- Where it goes: inside a robot's hull, over a 48 V contactor and main fuse that stand beside a water pipe. It keeps drips off them and stops a dropped tool from bridging their terminals.
- Datum: the contactor's centre on its tray, as (x, y).
- Contactor: 76 × 50, 58 high. Fuse: 84 × 30, 30 high, centred at (36, 46).
- Three posts, 60 high with M4 threads on top: (12, 67), (54, 67) and (54, −26).
- A pipe flange stands at y 96, and the hull's wall at y −65.
- Cold pipework sweats, so the space is damp.
- It must come off to change the fuse.
- 200 a year.

A dropped spanner rules out bare metal this close to live terminals, so the shield is a flat sheet of glass-epoxy FR4 rated UL 94 V-0, 3 mm thick. It insulates, and damp does it no harm. Acetal would do both as well, but it burns readily (UL 94 HB) and drips as it burns, and a loose terminal or a failing contactor under it can get hot enough to light it. Outline and holes are routed, since a laser chars FR4.

It measures 130 × 124 and reaches from x −48 to 82 and y −36 to 88. That overhangs the contactor by at least 10 on its open sides and the fuse by at least 4, and stays 8 clear of the pipe flange. The corners are rounded to 5.

Three 4.5 mm holes match the posts, and three screws free it. The posts hold it 2 above the contactor. The corner without a post can bend under a hand, but then comes to rest on the contactor's case.

The part in build123d (millimetres):

```python
"""Fuse shield. An insulating roof over contactor and main fuse, beside the water main.

Drawn at its x and y in the robot, where the contactor's centre is (104, -148); z = 0 is the shield's underside.
"""

from build123d import *

HIGH = (Align.CENTER, Align.CENTER, Align.MAX)
CLEAR = {3: 3.4, 4: 4.5, 5: 5.5, 6: 6.6, 8: 9, 10: 11, 12: 13.5}
FUSE_SHIELD = (56, 186, -184, -60)
FUSE_SHIELD_T = 3  # glass-epoxy FR4 sheet rated UL 94 V-0, routed
FUSE_SHIELD_POSTS = [(116, -81), (158, -81), (158, -174)]


def outline(points, radius=0, plane=Plane.XY):
    """A closed outline. A point's third figure is its own corner radius."""
    area = sum(a[0] * b[1] - b[0] * a[1] for a, b in zip(points, points[1:] + points[:1]))
    points = points if area > 0 else points[::-1]
    with BuildSketch(plane) as sketch:
        Polygon(*[p[:2] for p in points], align=None)
        for p in points:
            if r := p[2] if len(p) > 2 else radius:
                fillet(sketch.vertices().sort_by_distance((*p[:2], 0))[0], r)
    return sketch.sketch


def drill(d, points, plane=Plane.XY, depth=None):
    """Holes into the piece that is being built, against the plane's normal: through, or blind."""
    with Locations(plane), Locations(*points):
        if depth is None:
            Cylinder(d / 2, 2000, mode=Mode.SUBTRACT)
        else:
            Cylinder(d / 2, depth, align=HIGH, mode=Mode.SUBTRACT)


with BuildPart() as part:
    x0, x1, y0, y1 = FUSE_SHIELD
    extrude(outline([(x0, y0), (x1, y0), (x1, y1), (x0, y1)], 5), FUSE_SHIELD_T)
    drill(CLEAR[4], FUSE_SHIELD_POSTS)

result = part.part
```
